Closes one end of a 50 mm air cylinder, guides its rod and brings in the air. Depths run inward from the outer mounting face.

- Barrel: end face at 14.5 mm, bore 50 mm with a 1.5 mm lead-in; same outline as the cap, 68 mm square with a port land 37 mm from the axis and six switch slots.
- O-ring 52 x 1.5 mm against the barrel's end.
- Rod 16 mm, with a bush 16 x 18 x 8 mm and a wiper seal 16 x 22 x 4.5 mm.
- Elastic stop ring: 29.9 mm body, 31.0 mm barb 0.9 mm long, 3.25 mm thick. Its face lies at 18.25 mm, 1.25 mm proud of the metal.
- Four screws on a 50 mm square, heads 15.5 x 9.4 mm, below the mounting face; M12 shanks.
- G1/8 port, centre at 8 mm, 7.5 mm of full thread.
- 10 bar; stop blows of 5.2 kN.
- 10,000 a year. The saw holds no profile shorter than 34 mm.

A solid 6063-T6 profile gives the outline and slots. One cap is too short for the saw, so a blank yields two. Spigot, bush seat and seal groove are turned in one chucking, because the rod must run in line with the bore.

- The spigot is 49.95 mm, 2.5 mm long. The O-ring groove round it is 1.15 mm deep and squeezes the cord by 0.35 mm.
- The screw seats are 9.7 mm deep, which sinks the heads by 0.3 mm and leaves a 4.8 mm floor. Closed seats would leave a 0.3 mm skin at the corners, so they open outward.
- The stop's recess is undercut to 31.2 mm, so the barb snaps in.
- Air turns from the port through two 4 mm drillings and comes out 19 mm from the axis, clear of the stop. The outlet is countersunk to 5.6 mm, so a piston resting on the stop does not throttle it.

CAD program (build123d, mm):

```python
"""End cap. Z runs inward from the outer face."""

import math
from build123d import *

CAP_T = 14.5
WIDTH = 68
CORNER_R = 10.5
LAND_W, LAND_FOOT_W, LAND_H, LAND_R = 34, 35.6, 3, 0.6
EDGE = 0.3  # broken edges
SLOT_MOUTH, SLOT_W, SLOT_DEPTH, SLOT_LIP = 5.5, 6.5, 4.8, 1.3  # for slot-8 (T-slot) proximity switches
SLOT_PITCH, SLOT_R = 14, 0.4
SLOT_SIDES = (90, 180, 270)  # turned from the port side
BOLT_SQUARE = 50
TAP_LEAD = 2  # pitches of unfinished thread at the tip of a bottoming tap (form E)
RECESS_W, RECESS_DEPTH = 16.2, 9.7  # the heads stay below the mounting face
RECESS_AT = BOLT_SQUARE / math.sqrt(2)  # along the diagonal
TIP_LAND, TIP_FLARE = 0.5, 2  # blunts the edges where a head seat runs out of the side
RECESS_KNEE = (WIDTH / 2 - TIP_LAND) * math.sqrt(2) - RECESS_W / 2
SCREW_HOLE = 12.3
SPIGOT_D, SPIGOT_L, SPIGOT_TIP = 49.95, 2.5, 0.2
CAP_L = CAP_T + SPIGOT_L
GLAND_W = 2
GLAND_DEPTH = 1.15
CAP_RING_ID = 52  # in the joint face, on the barrel's end and clear of its lead-in
MOUTH_D, MOUTH_L = 19, 1.5
SEAL_SEAT_D, SEAL_SEAT_L = 22, 4.5  # groove of a 16 x 22 pneumatic rod seal
WEB_D = 16.6
BUSH_OD = 18
BUSH_L = 8
STOP_SEAT_D, STOP_SEAT_L = 30, 2
STOP_CATCH_D, STOP_CATCH_L = 31.2, 1
STOP_FLOOR = CAP_L - STOP_SEAT_L
PORT_D, PORT_PITCH, PORT_CORE = 9.728, 0.907, 8.8  # G1/8, ISO 228
PORT_FROM_END = 8
PORT_THREAD_L, PORT_DEPTH = 7.5, 11  # full thread as ISO 16030 asks, and core hole
PORT_TAPPED = PORT_THREAD_L + TAP_LEAD * PORT_PITCH
PORT_FACE = WIDTH / 2 + LAND_H
AIRWAY_D, AIRWAY_R = 4, 19  # two drillings from the port to the chamber
OUTLET_D = 5.6  # countersunk, so that the piston on its stop does not throttle it
AIRWAY_DOWN = PORT_FACE - AIRWAY_R + AIRWAY_D / 4  # from the land
AIRWAY_FLOOR = PORT_FROM_END + AIRWAY_D / 8  # from the outer face
LEAD = 0.5  # lead-in of bores and hubs


def drill_point(d, angle=140):
    return d / 2 / math.tan(math.radians(angle / 2))


def half_section(points):
    """The section of a round piece about Z, from (diameter, z) corners."""
    with BuildSketch(Plane.XZ) as section:
        Polygon(*[(d / 2, z) for d, z in points], align=None)
    return section.sketch


def outline():
    """Rounded square with the port land toward +Y."""
    with BuildSketch() as sketch:
        RectangleRounded(WIDTH, WIDTH, CORNER_R)
        Polygon((LAND_FOOT_W / 2, WIDTH / 2), (LAND_W / 2, PORT_FACE), (-LAND_W / 2, PORT_FACE), (-LAND_FOOT_W / 2, WIDTH / 2), align=None)
        fillet([v for v in sketch.vertices() if abs(v.X) < LAND_FOOT_W / 2 + EDGE and v.Y > 0], LAND_R)
    return sketch.sketch


def switch_slots():
    """Two undercut slots in each of three sides."""
    face = WIDTH / 2
    flank = [(SLOT_W / 2, face - SLOT_DEPTH), (SLOT_W / 2, face - SLOT_LIP - EDGE), (SLOT_MOUTH / 2, face - SLOT_LIP),
             (SLOT_MOUTH / 2, face - EDGE), (SLOT_MOUTH / 2 + 2 * EDGE, face + EDGE)]
    with BuildSketch() as slot:
        Polygon(*flank, *[(-x, y) for x, y in reversed(flank)], align=None)
        fillet(slot.vertices().filter_by(lambda v: v.Y < face), SLOT_R)
    with BuildSketch() as sketch:
        with Locations(*[Rot(0, 0, side) for side in SLOT_SIDES]):
            with GridLocations(SLOT_PITCH, 0, 2, 1):
                add(slot.sketch)
    return sketch.sketch


def profile_slice(length):
    """A length of the extruded profile, its ends faced and their edges broken."""
    with BuildPart() as part:
        extrude(outline(), amount=length)
        chamfer([e for f in part.faces().filter_by(Plane.XY) for e in f.edges()], EDGE)
        extrude(switch_slots(), amount=length, dir=(0, 0, 1), mode=Mode.SUBTRACT)
    return part.part


def head_seat():
    """Outline of a screw head's seat, open toward the corner along +X."""
    half, mouth = RECESS_W / 2, RECESS_AT + RECESS_W
    wall = [(RECESS_AT, half), (RECESS_KNEE, half), (RECESS_KNEE + TIP_FLARE, half + TIP_FLARE), (mouth, half + TIP_FLARE)]
    with BuildSketch() as seat:
        with BuildLine():
            Polyline(*wall, *[(x, -y) for x, y in reversed(wall)])
            ThreePointArc((RECESS_AT, -half), (RECESS_AT - half, 0), (RECESS_AT, half))
        make_face()
    return seat.sketch


seal_end, bush_floor = MOUTH_L + SEAL_SEAT_L, STOP_FLOOR - BUSH_L
with BuildPart() as recess:
    extrude(head_seat(), amount=RECESS_DEPTH, dir=(0, 0, 1))
    with BuildSketch():
        add(head_seat())
        offset(amount=EDGE, kind=Kind.INTERSECTION)
    extrude(amount=EDGE, taper=45)
with BuildPart() as cap:
    add(profile_slice(CAP_T))
    # Centring spigot, and the O-ring groove round it
    revolve(half_section([(0, CAP_T), (SPIGOT_D, CAP_T), (SPIGOT_D, CAP_L - SPIGOT_TIP), (SPIGOT_D - 2 * SPIGOT_TIP, CAP_L), (0, CAP_L)]), Axis.Z)
    with BuildSketch(Plane.XY.offset(CAP_T)):
        Circle(CAP_RING_ID / 2 + GLAND_W)
        Circle(CAP_RING_ID / 2, mode=Mode.SUBTRACT)
    extrude(amount=-GLAND_DEPTH, mode=Mode.SUBTRACT)
    # Mouth, rod seal groove, web, bush seat and stop ring seat
    revolve(half_section([(0, 0), (MOUTH_D + 2 * EDGE, 0), (MOUTH_D, EDGE), (MOUTH_D, MOUTH_L), (SEAL_SEAT_D, MOUTH_L),
                          (SEAL_SEAT_D, seal_end), (WEB_D, seal_end), (WEB_D, bush_floor), (BUSH_OD, bush_floor),
                          (BUSH_OD, STOP_FLOOR - LEAD), (BUSH_OD + LEAD, STOP_FLOOR), (STOP_CATCH_D, STOP_FLOOR),
                          (STOP_CATCH_D, STOP_FLOOR + STOP_CATCH_L), (STOP_SEAT_D, STOP_FLOOR + STOP_CATCH_L),
                          (STOP_SEAT_D, CAP_L - EDGE), (STOP_SEAT_D + 2 * EDGE, CAP_L), (0, CAP_L)]), Axis.Z, mode=Mode.SUBTRACT)
    with PolarLocations(0, 4, start_angle=45):
        add(recess.part, mode=Mode.SUBTRACT)
    with GridLocations(BOLT_SQUARE, BOLT_SQUARE, 2, 2):
        Hole(SCREW_HOLE / 2)
    # Port, and the two drillings that lead from it to the chamber
    port_floor = PORT_DEPTH + drill_point(PORT_CORE) - drill_point(AIRWAY_D)
    with BuildPart(mode=Mode.PRIVATE) as port:
        revolve(half_section([(0, 0), (PORT_D + 2 * EDGE, 0), (PORT_D, EDGE), (PORT_D, PORT_THREAD_L), (PORT_CORE, PORT_TAPPED),
                              (PORT_CORE, PORT_DEPTH), (AIRWAY_D, port_floor), (AIRWAY_D, AIRWAY_DOWN),
                              (0, AIRWAY_DOWN + drill_point(AIRWAY_D))]), Axis.Z)
    with Locations(Plane((0, PORT_FACE, PORT_FROM_END), x_dir=(1, 0, 0), z_dir=(0, -1, 0))):
        add(port.part, mode=Mode.SUBTRACT)
    with BuildPart(mode=Mode.PRIVATE) as airway:
        revolve(half_section([(0, AIRWAY_FLOOR - drill_point(AIRWAY_D)), (AIRWAY_D, AIRWAY_FLOOR),
                              (AIRWAY_D, CAP_L - (OUTLET_D - AIRWAY_D) / 2), (OUTLET_D, CAP_L), (0, CAP_L)]), Axis.Z)
    with Locations((0, AIRWAY_R)):
        add(airway.part, mode=Mode.SUBTRACT)

result = cap.part
```
